A player locks the tilt of a drum stand with one hand, and this is what the hand turns. It runs on an M8 × 1.25 bolt that can't rotate.

Measure from the face of the steel washer that it bears on, which is 16 mm across. The bolt's end stands 16.4 mm out from there when tight. Loosening takes one and a half turns; the handle must also come right off for service.

Hand torque is 4 N·m, which pulls the bolt with about 2,500 N. Two steel rods of another control sweep past in a flat plane, 25 mm from the bolt's axis, and reach up to 36 mm out from the washer. Nothing limits the length outward.

It sees sweat and damp, and should match bright-plated hardware. 20,000 a year.

At 4 N·m, fingers need a wide grip, but the passing rods allow only 25 mm of radius. Two wings spanning 49 mm reach 24.5 mm each way and just clear them. A couple at the tips then takes 4,000 / 49 = 82 N.

I choose die-cast zinc, parted through the wings, so grip and hub come out in one shot with rounded edges. The wings are 5 mm thick and slope outward, away from the washer. The hub tapers from 14.5 to 11.5 mm and is 24 mm long.

The hole is drilled through at 6.8 mm and tapped M8 for 19 mm. The bolt fills 16.4 mm of that, two diameters, which spreads 2,500 N over enough soft zinc thread, and it doesn't run out of thread when tight.

The handle is chrome-plated with its thread plugged: 20 µm of coat on the flanks would close the thread by 0.08 mm.

The part in FreeCAD (millimetres):

```python
"""T handle."""

import FreeCAD as App
import Part
from FreeCAD import Vector

BOLT_D = 8
HANDLE_H, HANDLE_D, HANDLE_END_D, HANDLE_SPAN, WING_T, HANDLE_BORE = 24, 14.5, 11.5, 49, 5, 6.8
HANDLE_THREAD = 19


def t_handle_body():
    tip = HANDLE_SPAN / 2
    outline = [
        (0, 9), (tip, 13), (tip, HANDLE_H + 1),
        (0, HANDLE_H - 2), (-tip, HANDLE_H + 1), (-tip, 13), (0, 9),
    ]
    profile = Part.makePolygon([Vector(x, -WING_T / 2, z) for x, z in outline])
    wings = Part.Face(profile).extrude(Vector(0, WING_T, 0))
    corners = [
        e for e in wings.Edges
        if abs(e.CenterOfMass.x) > tip - 0.01 and abs(e.CenterOfMass.y) < 0.01
    ]
    wings = wings.makeFillet(3, corners)
    rims = [e for e in wings.Edges if abs(e.CenterOfMass.y) > WING_T / 2 - 0.01]
    wings = wings.makeFillet(1.2, rims)

    hub = Part.makeCone(HANDLE_D / 2, HANDLE_END_D / 2, HANDLE_H)
    hub = hub.makeFillet(0.5, [e for e in hub.Edges if e.CenterOfMass.z < 0.01])
    hub = hub.makeFillet(0.8, [e for e in hub.Edges if e.CenterOfMass.z > HANDLE_H - 0.01])
    return wings.fuse(hub).removeSplitter()


bore = Part.makeCylinder(HANDLE_BORE / 2, HANDLE_H + 2, Vector(0, 0, -1))
counterbore = Part.makeCylinder(BOLT_D / 2, HANDLE_THREAD + 1, Vector(0, 0, -1))

result = t_handle_body().cut(bore.fuse(counterbore)).removeSplitter()
Part.show(result)
```
